The dust bin of a round robot slides out at the rear, and its visible back is still missing. Datum: body centre and floor, y to the rear.

The body has a radius of 169.5 mm at height 26 and leans in 0.6° above; below, the underside slopes inward, 16 mm down over 29.5 mm. The shell's notch follows the lines |x| = y + 2.5 at height 27. Its sides lean in 3.2° going up, and its top is at 79. The bin's floor ends at radius 161.3. The bin's lid lies at height 68.3, with 2.2 mm screws on radius 164.3, at 14 and 38° to each side of the rear.

A latch 13 mm wide sticks out at heights 59 to 62 and moves down 4.5 mm. The fan blows out between x -28.6 and -12.9, above height 33. A mop plate will later hook on in the middle, low down. It takes knocks when the robot backs into furniture. 50,000 a year.

It continues the body's curve: radius 169.5 mm at the foot, with the same lean of 0.6°, which also serves as mould draft. ABS takes the knocks.

The wall thickens from 1.4 mm at the top to 2.6 mm near the foot. There a lip follows the sloping underside inward to 0.4 mm from the bin's floor. The ends follow the notch's 3.2° lean with about 0.6 mm to spare, and the top stays 0.3 mm below it, so the bin slides in without scraping.

Four posts, tied to the wall by ribs, reach up to the lid and take its screws. A window 14 mm wide, from height 54 to 62.5, gives the latch its full stroke. Of six grille slots, each 2.2 mm wide and 15 mm high, four open onto the fan's duct. One slide at the rear of the mould forms them all. A catch for the mop plate stands out 3 mm at the foot.

CAD program (CadQuery, mm):

```python
"""Bin fascia."""

from math import cos, hypot, radians, sin, tan
import cadquery as cq

WALL = 2
DRAFT = 0.6
PIN_DRAFT = 0.8
BIG, SMALL = 2.9, 2.2  # tapping screws
PILOT = {BIG: 2.3, SMALL: 1.75}
SHUT_OFF = 3.2  # lean of an edge along which the two halves of a mould shut on each other
FLOOR, FLAT_R, BODY_R, RIM_Z, SPLIT_Z = 10, 140, 169.5, 26, 28
SLOPE = (RIM_Z - FLOOR) / (BODY_R - FLAT_R)
BIN_X, BIN_Y, BIN_KNEE, BIN_R, TRAY_Z, LID_Z, FASCIA_Z = 105.5, 79.5, 103, 161.3, 31, 68.3, 78.7
BIN_DECK = TRAY_Z + WALL
FAN_Z = 45
DUCT_X = (-29, -13)
FASCIA_ANGLES = (14, 38)
FASCIA_R = 164.3
LATCH_Z = 59
LATCH_T = 3
LATCH_TRAVEL = 4.5


def symmetric(points):
    return [*points, *((-x, y) for x, y in points[::-1])]


def polar(r, angle):
    return r * cos(radians(angle)), r * sin(radians(angle))


def shut_off(height):
    """How far a shut-off leans over this height."""
    return height * tan(radians(SHUT_OFF))


def skin_z(x, y):
    return FLOOR + max(hypot(x, y) - FLAT_R, 0) * SLOPE


def skin(depth):
    """All that lies above this depth under the dished underside."""
    knee = FLAT_R - depth * (hypot(1, SLOPE) - 1) / SLOPE
    line = [(0, FLOOR + depth), (knee, FLOOR + depth), (185, FLOOR + depth + (185 - knee) * SLOPE)]
    return cq.Workplane("XZ").polyline([*line, (185, 100), (0, 100)]).close().revolve(360, (0, 0, 0), (0, 1, 0))


def bin_bay(by=0, front=BIN_Y - 0.5):
    x, knee = BIN_X + by, BIN_KNEE - 0.414 * by
    return symmetric([(x, front), (x, knee), (x + 30, knee + 30), (x + 30, 185)])


def bay_prism(by, z0, z1, draft):
    """The bin's bay, narrowing from z0 toward z1."""
    return (
        cq.Workplane("XY", origin=(0, 0, z0))
        .polyline(bin_bay(by)).close()
        .workplane(offset=z1 - z0)
        .polyline(bin_bay(by - (z1 - z0) * tan(radians(draft)))).close()
        .loft(ruled=True)
    )


TIE_ANGLES = [a for b in FASCIA_ANGLES for a in (90 - b, 90 + b)]
FASCIA_SCREWS = [polar(FASCIA_R, a) for a in TIE_ANGLES]


def fascia_openings():
    """The exhaust grille and the latch's window, as the rear slide forms them."""
    z0, z1 = BIN_DECK + 1, FAN_Z + 4
    grille = (
        cq.Workplane("XZ", origin=(0, 175, 0))
        .center(sum(DUCT_X) / 2, (z0 + z1) / 2)
        .rarray(4, 1, 6, 1)
        .rect(2.2, z1 - z0)
        .extrude(12.5)
        .edges("|Y").fillet(1)
    )
    z0, z1 = LATCH_Z - LATCH_TRAVEL - 0.5, LATCH_Z + LATCH_T + 0.5
    window = (
        cq.Workplane("XZ", origin=(0, 175, 0))
        .center(0, (z0 + z1) / 2)
        .rect(14, z1 - z0)
        .extrude(12.5)
        .edges("|Y").fillet(1)
    )
    return grille, window


def make_fascia():
    lean, lip = (FASCIA_Z - RIM_Z) * tan(radians(DRAFT)), BIN_R + 0.4
    section = [
        (lip, skin_z(0, lip)),
        (BODY_R, RIM_Z),
        (BODY_R - lean, FASCIA_Z),
        (BODY_R - lean - 1.4, FASCIA_Z),
        (BODY_R - 2.6, RIM_Z + 1),
        (lip, skin_z(0, lip) + 2.3),
    ]
    profile = (
        cq.Sketch()
        .polygon([*section, section[0]])
        .vertices(cq.selectors.NearestToPointSelector((*section[4], 0)))
        .fillet(WALL)
    )
    fascia = cq.Workplane("XZ").placeSketch(profile).revolve(360, (0, 0, 0), (0, 1, 0))

    # its ends follow the top shell's notch
    fascia = fascia.intersect(bay_prism(-0.6, 20, FASCIA_Z + 1, DRAFT))
    fascia = fascia.intersect(bay_prism(shut_off(SPLIT_Z - 21) - 0.6, 20, FASCIA_Z + 1, SHUT_OFF))

    # screw bosses, tied to the wall
    above_skin = skin(0.5)
    tie_end = BODY_R - 1.1
    base = cq.Workplane("XY", origin=(0, 0, 21))
    boss = base.moveTo(FASCIA_R, 0).circle(5.3 / 2).extrude(LID_Z - 21, taper=0.52)
    tie = (
        base.moveTo((FASCIA_R + tie_end) / 2, 0)
        .rect(tie_end - FASCIA_R, 4.4)
        .extrude(LID_Z - 21, taper=0.52)
    )
    for angle in TIE_ANGLES:
        for solid in (boss, tie):
            fascia = fascia.union(solid.rotate((0, 0, 0), (0, 0, 1), angle).intersect(above_skin))

    # pilot holes from drafted core pins, true to size halfway down
    pins = (
        cq.Workplane("XY", origin=(0, 0, LID_Z))
        .pushPoints(FASCIA_SCREWS)
        .circle((PILOT[SMALL] + 6 * tan(radians(PIN_DRAFT))) / 2)
        .extrude(-6, taper=PIN_DRAFT)
    )
    fascia = fascia.cut(pins)

    # catch for a mop plate
    catch = (
        cq.Workplane("XY", origin=(0, 0, RIM_Z))
        .center(0, BODY_R + 0.5)
        .rect(13.6, 5)
        .extrude(3)
        .edges("|Z").fillet(2.2)
    )
    notches = (
        cq.Workplane("XY", origin=(0, 0, RIM_Z))
        .pushPoints([(-3.5, BODY_R + 1.15), (3.5, BODY_R + 1.15)])
        .rect(2, 1.7)
        .extrude(1)
    )
    fascia = fascia.union(catch).cut(notches)

    for opening in fascia_openings():
        fascia = fascia.cut(opening)
    return fascia


result = make_fascia()
```
